- Closes one end of a cart's battery tray, and anchors the two bars that hold the cells down.
- Datum: top of the tray's floor at the battery's middle; x along the row of cells, y across it.
- Cells: a block 1,264 mm long, 279 mm wide and 370 mm high, 420 kg. Allow 2 mm at its end.
- Tray: a folded trough, 283 mm wide inside, with 4 mm inner bend radii and walls 216 mm high. It runs to x 685, and this part stands inside it, welded to it.
- Hold-down bars, 25 x 10 mm, lie on the cells at y ±46.5. An M8 bolt goes through each at x 662, and its nut must be reached from above.
- A partition stands at x 700.
- Load: 1 kN from the cells in a sideways knock, spread over their height.
- Acid may spill. 60 a year.

One folded sheet can be both the end wall and the anchor. It is 4 mm S235, laser-cut, folded once and painted with the tray against acid.

The wall's inner face stands at x 634. At the top, level with the cells at 370 mm, an ear 46 mm wide folds outward and ends at x 680, short of the partition. Its two 9 mm holes take the bars' bolts.

Up to 216 mm the wall fills the trough, with its lower corners cut off by 4 mm to clear the bends. Above that it tapers to 150 mm, so a hand can reach round the ear to the nuts.

In a knock, the part above the trough takes 0.42 kN at 77 mm. On 283 x 4 mm that is about 43 MPa.

The model, in OpenSCAD:

```openscad
/* Tray end. x runs across the battery, y up from the tray's floor, and z outward from the wall's inner face, which is the brief's x 634; the ear at the top takes the clamp bars */

$fn = 96;
eps = 0.01;

CELL_L = 158;
CELL_W = 93;
CELL_H = 370;
CELL_COLUMNS = 8;
CELL_ROWS = 3;
TRAY_T = 4;
TRAY_R = 4;
TRAY_H = 220;
TRAY_IN_X = CELL_L * CELL_COLUMNS / 2 + 2;
TRAY_IN_Y = CELL_W * CELL_ROWS / 2 + 2;
TRAY_EAR = 46;
TRAY_EAR_W = 150;
CLAMP_X = 662;
CLEAR_8 = 9;
SIDES = [1, -1];

// An outline from its +x half.
function mirrored(half) =
    concat(half, [for (i = [len(half) - 1 : -1 : 0]) [-half[i][0], half[i][1]]]);

function arc(c, r, from, to, steps = 24) =
    [for (i = [0 : steps]) let (a = from + (to - from) * i / steps) c + r * [cos(a), sin(a)]];

// The edge of a sheet that lies on z = 0 to t out to y = width, and is folded there to a leg of that outside height.
module folded(t, r, width, height) {
    bend = [width - r - t, r + t];
    polygon(concat(
        [[0, 0]],
        arc(bend, r + t, -90, 0),
        [[width, height], [width - t, height]],
        arc(bend, r, 0, -90),
        [[0, t]]
    ));
}

difference() {
    union() {
        rotate([90, 0, 90])
            linear_extrude(TRAY_EAR_W, center = true)
                folded(TRAY_T, TRAY_R, CELL_H, TRAY_EAR);
        linear_extrude(TRAY_T)
            polygon(mirrored([
                [TRAY_IN_Y - TRAY_R, 0],
                [TRAY_IN_Y, TRAY_R],
                [TRAY_IN_Y, TRAY_H - TRAY_T],
                [TRAY_EAR_W / 2, CELL_H - 40]
            ]));
    }
    for (i = SIDES)
        translate([i * CELL_W / 2, CELL_H + eps, CLAMP_X - TRAY_IN_X])
            rotate([90, 0, 0])
                cylinder(h = TRAY_T + 2 * eps, r = CLEAR_8 / 2);
}
```
